Each finger of the dinosaur's hands needs a claw: eight per animal, 240 a year. The finger ends in a flat seat, about 20.5 x 19 mm, and the claw is glued on it with its longer side in the plane in which the finger curls. It should carry on the finger's line and then hook over in that plane, clearly enough to read from behind a fence.

There's no working load. But children will grab these, so it mustn't scratch or poke, and it swings outdoors in sun and rain.

Children's hands decide the material: skinned foam, black in its skin, so that a claw gives instead of scratching and needs no paint.

A root of 26 x 24 mm would overhang the finger's seat by some 2.5 mm all round, an edge that a child can peel off. So the root is an ellipse of 19 x 18 mm, about half a millimetre inside the seat. From there the claw runs 42 mm out and tapers slowly at first, then quickly, which keeps it full near the root. Its tip is blunt, about 3 mm across.

The tip stands 14 mm to one side, and the offset grows with the square of the length, so the claw leaves the finger straight and hooks toward its end. That carries the tip past the root's edge, and a mould pulled off lengthwise would catch on it. The mould therefore parts along the plane of the curve, about which both halves are alike.

The model, in CadQuery:

```python
"""Finger claw."""

import cadquery as cq

CLAWS = {"Toe claw": (130, 104, 96, 66), "Dew claw": (90, 40, 34, 26), "Finger claw": (42, 19, 18, 14)}


def pointed(length, long, wide, bend, tip=2.0, belly=0.62):
    """A claw standing on z = 0, its tip curving toward +x."""
    point = cq.Workplane("XY")
    for t in (0, 0.35, 0.6, 0.82, 1) if bend < wide / 2 else (0, 0.18, 0.36, 0.52, 0.66, 0.78, 0.9, 1):
        size = 1 - t ** (1 + belly)
        point = point.copyWorkplane(cq.Workplane("XY", origin=(bend * t * t, 0, length * t))).ellipse(
            tip * long / wide + (long / 2 - tip * long / wide) * size, tip + (wide / 2 - tip) * size
        )
    return point.loft(ruled=True)


result = pointed(*CLAWS["Finger claw"], 1.5)
```
